The rear end of a servo motor's body holds bearing, brake, encoder and connectors. Datum is its joint face on the housing; sizes run rearward, angles from +X.
- Housing bore 101 H7; four M5 screws, 115 circle, ±31° from horizontal; dowel 3, radius 55, 285°.
- Housing outline 116 across, four crowned faces 72 wide; its notched corners clear the motor's four mounting bolts, 130 circle, 45°, and their key.
- Fixed bearing 47 x 14, from 1 to 15.
- Brake 75 across, mounted at −4 by three M4 screws on a 66 circle from 60°; its pilot enters the bearing's seat.
- Stator socket 5.6 x 22 at radius 41.4, 0°; brake socket 5.6 x 7 at −28°. Both reach to 3.
- Encoder 56 across; its support takes M3 screws at radius 36, 90° and 270°, height 23.
- Two connectors, 26 square, 58 above the axis, at ±16 and 17.5; M3 screws on a 20 square, leads through 16.
- Earth lug, M4.
- Lid at 45; M4 screws, 98 circle, 45°.
- IP65, 10,000 a year.

So many faces at different heights suit a die casting in A380, with two slides for the lead holes. The plate is 5.5 thick under the screw heads, and the encoder's room has a 2.8 wall at its mouth.

The 47 H7 bearing seat is turned from the front in the same chucking as the spigot and brake face, so all three share one axis. The seat ends in a shoulder of 41 bore at 15, against which the brake's pilot can clamp the ring.

Two windows in the floor clear the sockets by 0.4 all round and widen toward the front, so they lead the sockets in during assembly. The top is flat, with a milled pad for both connectors. Posts for the encoder's support reach to 23, each tied to the bearing hub by a rib. The earth lead has its own boss. Threads for lid, connectors, posts and earth are blind; an O-ring groove in the spigot seals the joint.

The part in build123d (millimetres):

```python
"""Rear shield."""

import math
from build123d import *

FLANGE = 116
STOCK = 0.5  # left on cast faces that are machined
DRAFT, CORE_DRAFT, ROOM_DRAFT = 1.5, 3.5, 1.4
LEAD_IN = 0.5
EDGE_BREAK = 0.3  # on the castings' edges that a hand meets
SPIGOT_L, SPIGOT_PLAY = 8, 0.04
GLAND_Z = 2.5
GLAND_W = 2.7
GLAND_DEPTH = 1.55
HOUSING_END = 198
CROWN_R, LOBE_W, LOBE_EDGE, NOTCH_R = 150, 72, 1.5, 12.5
REAR_BORE = 101
TIE_PCD = 115
TIE_ANGLE = 31
TIE_HOLE = 5.5
TIE_ANGLES = [TIE_ANGLE, 180 - TIE_ANGLE, 180 + TIE_ANGLE, -TIE_ANGLE]
DOWEL_R = 55
DOWEL_ANGLE = 285
CLOCK_D = 3.3
CLOCK_DRILL = 4.2
PLATE_T, SHIELD_L, REAR_D, REAR_FOOT_D, REAR_WALL, REAR_DRAFT = 5.5, 45, 101, 106, 2.8, 0.8
HUMP_W, HUMP_TOP, HUMP_WALL = 68, 54, 3.2  # flat top under the connectors
PAD_W, PAD_L = 60, 32
EAR_PCD, EAR_D, EAR_TAP, EAR_DRILL = 98, 8.4, 9, 11
FLOOR_FRONT, FLOOR_BACK, REAR_SPIGOT_BORE, LEDGE_D = -4, 1, 93, 96
REAR_HUB_D, REAR_HUB_END, REAR_SHOULDER_D = 55, 18, 41
WINDOW_PLAY = 0.4  # round the two sockets that reach through the floor
POST_PCD, POST_D, POST_END, POST_ANGLE, POST_TAP, POST_DRILL = 72, 7, 23, 90, 7, 8.5
EARTH_R, EARTH_ANGLE, EARTH_D, EARTH_END, EARTH_TAP, EARTH_DRILL = 39, 25, 9, 14, 8, 10
LID_HOLE = 4.5
DUCT_R = 41.4
SOCKET_T = 5.6
SOCKET_CORNER = 1.8
STATOR_SOCKET_W = 22
BRAKE_SOCKET_W = 7
REAR_BEARING = (20, 47, 14)
REAR_BEARING_Z = HOUSING_END + FLOOR_BACK
REAR_BEARING_END = REAR_BEARING_Z + REAR_BEARING[2]
BRAKE_D = 75
BRAKE_PCD = 66
BRAKE_ANGLE = 60
BRAKE_SOCKET_ANGLE = -28
CONNECTOR_PITCH = 32
CONNECTOR_Z = 215.5
BASE_HOLES = 20
LEAD_HOLE = 16
BASE_TAP = 5.8
BASE_DRILL = 6.6
ON_FLOOR = (Align.CENTER, Align.CENTER, Align.MIN)


def tan(degrees):
    return math.tan(math.radians(degrees))


def polar(r, degrees):
    return r * math.cos(math.radians(degrees)), r * math.sin(math.radians(degrees))


def outline(corners, plane=Plane.XY):
    """A sketch through corners (x, y); a third number rounds that corner."""
    with BuildSketch() as flat:
        with BuildLine():
            Polyline(*[c[:2] for c in corners], close=True)
        make_face()
        for x, y, *radius in corners:
            if radius:
                fillet(flat.vertices().sort_by_distance((x, y, 0))[0], radius[0])
    return plane * flat.sketch


def sharp(sketch):
    """The vertices of a sketch at which its outline has a kink."""
    ends = [(edge @ t, edge % t) for edge in sketch.edges() for t in (0, 1)]
    ways = lambda vertex: [way for point, way in ends if (point - Vector(vertex)).length < 1e-4]
    return [vertex for vertex in sketch.vertices() if abs(Vector.dot(*ways(vertex))) < 0.999]


def section(corners):
    """A half section (r, z), to be revolved about Z."""
    return outline(corners, Plane.XZ)


def ring(inner, outer, z0, z1):
    """The half section of a plain ring between two diameters."""
    return section([(inner / 2, z0), (outer / 2, z0), (outer / 2, z1), (inner / 2, z1)])


def tapped(d, depth, drilled, pitch, point=140):
    """The half section of a blind tapped hole, from z = 0 down."""
    core = (d - pitch) / 2
    tip = [] if point == 180 else [(core, -drilled + core / tan(point / 2))]
    return section([(0, 0), (d / 2, 0), (d / 2, -depth), (core, -depth), *(tip or [(core, -drilled)]), (0, -drilled)])


def clocking_hole():
    """The half section of the blind hole that takes a dowel's free end, from z = 0 down."""
    return section([(0, 0), (CLOCK_D / 2, 0), (CLOCK_D / 2, CLOCK_D / 2 / tan(70) - CLOCK_DRILL), (0, -CLOCK_DRILL)])


def blind_holes(half_section, places):
    """Cutters for one hole at each place; the hole runs along the place's -Z."""
    with BuildPart() as hole:
        revolve(half_section, Axis.Z)
    return [place * hole.part for place in places]


def cored(sketch, mouth, depth, draft, radius):
    """The die's core for a pocket that opens toward +Z at z = mouth, with draft and a rounded floor."""
    with BuildPart() as core:
        extrude(Plane.XY.offset(mouth) * sketch, amount=-depth, taper=draft)
        fillet(core.edges().group_by(Axis.Z)[0], radius)
    return core.part


def rim(piece, plane):
    """The outer edges of the largest face that a piece has in a plane."""
    faces = [face for face in piece.faces().filter_by(plane) if plane.contains(face.center(), 1e-4)]
    return max(faces, key=lambda face: face.outer_wire().length).outer_wire().edges()


def spigot(d, root, way):
    """Corners (r, z) of a turned spigot with its O-ring groove, from the root to the lead-in."""
    r, floor = (d - SPIGOT_PLAY) / 2, d / 2 - GLAND_DEPTH
    steps = [(r, 0), (r, GLAND_Z), (floor, GLAND_Z), (floor, GLAND_Z + GLAND_W), (r, GLAND_Z + GLAND_W), (r, SPIGOT_L - LEAD_IN), (r - LEAD_IN, SPIGOT_L)]
    return [(x, root + way * z) for x, z in steps]


DOWEL_AT = polar(DOWEL_R, DOWEL_ANGLE)


def body_outline(inset=0.0):
    """Four crowned faces; the corners are notched for the mounting bolts and their key."""
    with BuildSketch() as body:
        Rectangle(FLANGE + 2, FLANGE + 2)
        for k in range(4):
            with PolarLocations(CROWN_R - FLANGE / 2, 1, 90 * k):
                Circle(CROWN_R - inset, mode=Mode.INTERSECT)
        with GridLocations(LOBE_W + FLANGE, LOBE_W + FLANGE, 2, 2):
            RectangleRounded(FLANGE + 2 * inset, FLANGE + 2 * inset, NOTCH_R + inset, mode=Mode.SUBTRACT)
        fillet(sharp(body), LOBE_EDGE)
    return body.sketch


def rear_outline(grow=0.0):
    """The rear housing at its mouth: round, flat on top, with four ears for the lid's screws."""
    with BuildSketch() as rear:
        with Locations(Rot(0, 0, 90)):
            Circle(REAR_D / 2 + grow)
        RectangleRounded(HUMP_W + 2 * grow, HUMP_TOP + grow, 6 + grow, align=(Align.CENTER, Align.MIN))
        with PolarLocations(EAR_PCD / 2, 4, 45), Locations(Rot(0, 0, 180)):
            Circle(EAR_D / 2 + grow)
        fillet(sharp(rear), 3 - grow)
    return rear.sketch


def rear_room(inset=0.0):
    """The encoder's room at its mouth."""
    with BuildSketch() as room:
        with Locations(Rot(0, 0, 90)):
            Circle(REAR_D / 2 - REAR_WALL - inset)
        Rectangle(HUMP_W - 2 * inset, HUMP_TOP - HUMP_WALL - inset, align=(Align.CENTER, Align.MIN))
        ear_pitch, ear = EAR_PCD / math.sqrt(2) - EAR_D + REAR_D / 2, REAR_D / 2 + 2 * inset
        with GridLocations(ear_pitch, ear_pitch, 2, 2):
            RectangleRounded(ear, ear, EAR_D / 2 + inset, mode=Mode.SUBTRACT)
        fillet(sharp(room), max(2.5 - inset, 1))
    return room.sketch


def socket_outline(width, grow=0.0):
    with BuildSketch() as socket:
        RectangleRounded(SOCKET_T + 2 * grow, width + 2 * grow, SOCKET_CORNER + grow)
    return socket.sketch


STATOR_SOCKET, BRAKE_SOCKET = Pos(DUCT_R, 0), Rot(0, 0, BRAKE_SOCKET_ANGLE) * Pos(DUCT_R, 0)
POSTS = [polar(POST_PCD / 2, POST_ANGLE + 180 * k) for k in range(2)]
EARTH_AT = polar(EARTH_R, EARTH_ANGLE)


def room_core(mouth):
    """The die's core for the encoder's room. Under the flat top the room reaches past the spigot; a ledge keeps a full wall behind the joint face there"""
    r, root = LEDGE_D / 2, FLOOR_BACK - 0.1
    with BuildPart() as core:
        add(cored(rear_room(), mouth, mouth - FLOOR_BACK, ROOM_DRAFT, 1))
        revolve(section([(r - 1.2, 0), (r - 1.2, root), (r, root, 0.9), (r + (PLATE_T - root) * tan(6), PLATE_T), (FLANGE, PLATE_T), (FLANGE, 0)]), Axis.Z, mode=Mode.SUBTRACT)
        add(cored(rear_room(), mouth, mouth - REAR_WALL, ROOM_DRAFT, 1))
    return core.part


def shield_casting():
    """The rear shield as it leaves the die, which parts at the front of the plate; two slides core the lead holes."""
    front, mouth = -STOCK, SHIELD_L + STOCK
    floor_front, hub_end, post_end = FLOOR_FRONT - STOCK, REAR_HUB_END, POST_END + STOCK
    seat, shoulder = REAR_BEARING[1] / 2 - STOCK, REAR_BEARING_END - HOUSING_END - STOCK
    with BuildPart() as casting:
        extrude(Plane.XY.offset(front) * body_outline(), amount=PLATE_T + STOCK, taper=DRAFT)
        chamfer(casting.edges().group_by(Axis.Z)[-1], EDGE_BREAK)
        extrude(Plane.XY.offset(front) * rear_outline((SHIELD_L - front) * tan(REAR_DRAFT)), amount=mouth - front, taper=REAR_DRAFT)
        with Locations(Pos(0, 0, front) * Rot(0, 0, 90)):
            Cone(REAR_FOOT_D / 2, REAR_D / 2 + 0.1, mouth - front, align=ON_FLOOR)
        with BuildSketch(Plane.XY.offset(front)):
            with Locations((0, FLANGE / 2 + 1.5 * STOCK)):
                Rectangle(PAD_W, 20, align=(Align.CENTER, Align.MAX))
        extrude(amount=PAD_L + STOCK, taper=REAR_DRAFT)
        add(room_core(mouth), mode=Mode.SUBTRACT)
        Cylinder(REAR_HUB_D / 2 - 1, 10, mode=Mode.SUBTRACT)
        revolve(section([
            (seat, floor_front), (REAR_SPIGOT_BORE / 2 - 0.3, floor_front, 0.8), (REAR_SPIGOT_BORE / 2, front - SPIGOT_L),
            (REAR_BORE / 2 + STOCK, front - SPIGOT_L), (REAR_BORE / 2 + STOCK + 0.25, front), (REAR_HUB_D / 2 + 3, front), (REAR_HUB_D / 2 + 3, FLOOR_BACK),
            (REAR_HUB_D / 2 + 0.8, FLOOR_BACK, 1), (REAR_HUB_D / 2, hub_end, 1), (REAR_SHOULDER_D / 2 - STOCK, hub_end),
            (REAR_SHOULDER_D / 2 - STOCK - 0.25, shoulder), (seat - 0.75, shoulder, 0.8),
        ]), Axis.Z)
        # Posts for the torque support, each tied to the hub by a rib, and the earth boss
        with Locations((0, 0, FLOOR_BACK)):
            with Locations(*POSTS):
                Cone(POST_D / 2 + 0.7, POST_D / 2, post_end - FLOOR_BACK, align=ON_FLOOR)
            with Locations(EARTH_AT):
                Cone(EARTH_D / 2 + 0.5, EARTH_D / 2, EARTH_END + STOCK - FLOOR_BACK, align=ON_FLOOR)
        with BuildSketch(Plane.XY.offset(FLOOR_BACK)):
            with PolarLocations((POST_PCD + REAR_HUB_D) / 4 - 1, len(POSTS), POST_ANGLE):
                Rectangle((POST_PCD - REAR_HUB_D) / 2 + 1, 3.6)
        extrude(amount=hub_end - FLOOR_BACK - 2, taper=2)
        # Windows for the sockets of stator and brake; they widen toward the front, and lead the sockets in
        for place, width in ((STATOR_SOCKET, STATOR_SOCKET_W), (BRAKE_SOCKET, BRAKE_SOCKET_W)):
            extrude(Pos(0, 0, FLOOR_BACK + 0.5) * place * socket_outline(width, WINDOW_PLAY), amount=floor_front - FLOOR_BACK - 1.5, taper=-CORE_DRAFT, mode=Mode.SUBTRACT)
        add(lead_cores(), mode=Mode.SUBTRACT)
    return casting.part


def pad_places(offsets=((0, 0),)):
    """Places on the connector pad, Z out of it, in the shield's frame."""
    return [Pos(side * CONNECTOR_PITCH / 2 + x, FLANGE / 2, CONNECTOR_Z - HOUSING_END + z) * Rot(-90, 0, 0) for side in (1, -1) for x, z in offsets]


def lead_cores():
    """The tapered cores of the two lead holes."""
    r = LEAD_HOLE / 2 - STOCK
    return blind_holes(section([(0, 2), (r + 0.1, 2), (r - 0.65, -12), (0, -12)]), pad_places())


def shield_bearing_cut():
    """Corners (r, z) of the fixed bearing's seat, from the brake's face inward."""
    r, shoulder = REAR_BEARING[1] / 2, REAR_BEARING_END - HOUSING_END
    return [(r + LEAD_IN, FLOOR_FRONT), (r, FLOOR_FRONT + LEAD_IN), (r, shoulder), (REAR_SHOULDER_D / 2, shoulder), (REAR_SHOULDER_D / 2, REAR_HUB_END + 1)]


def mouth_edge_break():
    """What the chamfer mill takes off round the shield's mouth."""
    with BuildPart() as waste:
        with Locations((0, 0, SHIELD_L)):
            Box(FLANGE, FLANGE, 1.6)
        loft([Plane.XY.offset(SHIELD_L + z) * rear_outline(-EDGE_BREAK - z) for z in (-1, 1)], ruled=True, mode=Mode.SUBTRACT)
    return waste.part


BASE_SCREWS = [(x * BASE_HOLES / 2, y * BASE_HOLES / 2) for x in (-1, 1) for y in (-1, 1)]
BRAKE_FACE_D = BRAKE_D + 2

far, before = FLANGE * 0.7, -SPIGOT_L - 2
inside = REAR_SPIGOT_BORE / 2 - 1
with BuildPart() as shield:
    add(shield_casting())
    revolve(section([(far, 0), *spigot(REAR_BORE, 0, -1), (inside, -SPIGOT_L), (inside, before), (far, before)]), Axis.Z, mode=Mode.SUBTRACT)
    revolve(ring(0, BRAKE_FACE_D, before, FLOOR_FRONT), Axis.Z, mode=Mode.SUBTRACT)
    revolve(section([*shield_bearing_cut(), (0, REAR_HUB_END + 1), (0, FLOOR_FRONT)]), Axis.Z, mode=Mode.SUBTRACT)
    # Milled faces: mouth, connector pad, posts and earth boss
    with Locations((0, 0, SHIELD_L)):
        Box(2 * far, 2 * far, 2, align=ON_FLOOR, mode=Mode.SUBTRACT)
    with Locations((0, FLANGE / 2 + 2, 0)):
        Box(2 * far, 4, 2 * SHIELD_L, mode=Mode.SUBTRACT)
    posts = [Pos(*at, POST_END) for at in POSTS]
    earth = Pos(*EARTH_AT, EARTH_END)
    with Locations(*posts, earth):
        Cylinder(EARTH_D / 2 + 0.5, 2, align=ON_FLOOR, mode=Mode.SUBTRACT)
    add(blind_holes(tapped(3, POST_TAP, POST_DRILL, 0.5), posts), mode=Mode.SUBTRACT)
    add(blind_holes(tapped(4, EARTH_TAP, EARTH_DRILL, 0.7), [earth]), mode=Mode.SUBTRACT)
    add(blind_holes(tapped(4, EAR_TAP, EAR_DRILL, 0.7), [Pos(*polar(EAR_PCD / 2, 45 + 90 * k), SHIELD_L) for k in range(4)]), mode=Mode.SUBTRACT)
    add(blind_holes(tapped(3, BASE_TAP, BASE_DRILL, 0.5, 180), pad_places(BASE_SCREWS)), mode=Mode.SUBTRACT)
    with Locations(*pad_places()):
        Cylinder(LEAD_HOLE / 2, 28, mode=Mode.SUBTRACT)
    with Locations(*[polar(TIE_PCD / 2, a) for a in TIE_ANGLES]):
        Cylinder(TIE_HOLE / 2, 2 * PLATE_T + 2, mode=Mode.SUBTRACT)
    add(blind_holes(clocking_hole(), [Pos(*DOWEL_AT, 0) * Rot(180, 0, 0)]), mode=Mode.SUBTRACT)
    with PolarLocations(BRAKE_PCD / 2, 3, BRAKE_ANGLE):
        Cylinder(LID_HOLE / 2, 12, mode=Mode.SUBTRACT)
    add(mouth_edge_break(), mode=Mode.SUBTRACT)
    chamfer([*rim(shield, Plane.XY), *rim(shield, Plane.XZ.offset(-FLANGE / 2))], EDGE_BREAK)

result = shield.part
```
